A pallet truck's scissor lifts turn on 1,600 of these pivots a year, eight in each truck, indoors. Each passes through 16 mm bores in parts that lie symmetrically about its middle and end 63 mm to each side; the outermost have bushes 18 mm across, and the leg's walls stand at ±68. On each side about 7.5 kN passes between neighbouring parts whose centres are 10.5 mm apart, and a jam at one pivot can raise this to 24.5 kN, while the parts turn against each other by up to 81° and must stay on the pivot.

Bending settles the material. 7.5 kN over 10.5 mm gives 79 N m, and a 15.95 mm shank has a section modulus of 398 mm³, so the stress is about 200 MPa. A jam brings it to some 645 MPa. Quenched and tempered 42CrMo4 takes that; a plain mild steel pin would bend.

The shank is 0.05 under the bores. A head of 22 mm overlaps the 18 mm bush and bears on the part around it. It is also a stock size of bright bar, so its outside needs no turning. The other end has a groove for a standard circlip, which lets the lift be taken apart.

The grip is 126.8 mm for a 126 mm stack, which leaves 0.4 of play at each end. Head and tail reach 66.4 mm from the middle, 1.6 short of the walls. The pin is turned from bar and nickel plated.

The model, in build123d:

```python
"""Scissor pin. Z runs along it from the head's bearing face at z = 0, so its middle lies at z = 63.4."""

from build123d import *

ARM_T = 10
PIN_D = 16
PIN_PLAY = 0.05
PIN_HEAD_T = 3
PIN_HEADS = {16: 22, 20: 25}  # by shank; each is a size of bright bar
ROD_Y = 33
ROD_T = 8
ROD_PLAY = 1.5
LANE_GAP, END_PLAY = 0.5, 0.4
INNER_Y = ROD_Y + ROD_T + ROD_PLAY
OUTER_Y = INNER_Y + ARM_T + LANE_GAP
PIN_GRIP = 2 * (OUTER_Y + ARM_T + END_PLAY)


def turned(*corners):
    """A round piece about Z, from corners (diameter, z) or (diameter, z, chamfer)."""
    points = [Vector(c[0] / 2, c[1]) for c in corners]
    outline = []
    for k, (point, corner) in enumerate(zip(points, corners)):
        ways = [(points[j % len(points)] - point).normalized() for j in (k - 1, k + 1)]
        outline += [point + way * corner[2] for way in ways] if len(corner) > 2 else [point]
    with BuildPart(mode=Mode.PRIVATE) as part:
        with BuildSketch(Plane.XZ):
            with BuildLine():
                Polyline(*outline, close=True)
            make_face()
        revolve(axis=Axis.Z)
    return part.part


CLIPS = {16: (15.2, 1, 2.2, 3.7, 3.4, 1.7, 3.3), 20: (19, 1.2, 2.6, 4, 4, 2, 3.6)}
d = PIN_D
grip = PIN_GRIP

groove, thickness = CLIPS[d][:2]
shank, head, slot = d - PIN_PLAY, PIN_HEADS[d], grip + thickness + 0.1

result = turned((0, -PIN_HEAD_T), (head, -PIN_HEAD_T, 0.8), (head, 0), (shank, 0), (shank, grip), (groove, grip), (groove, slot), (shank, slot), (shank, grip + PIN_HEAD_T, 0.5), (0, grip + PIN_HEAD_T))
```
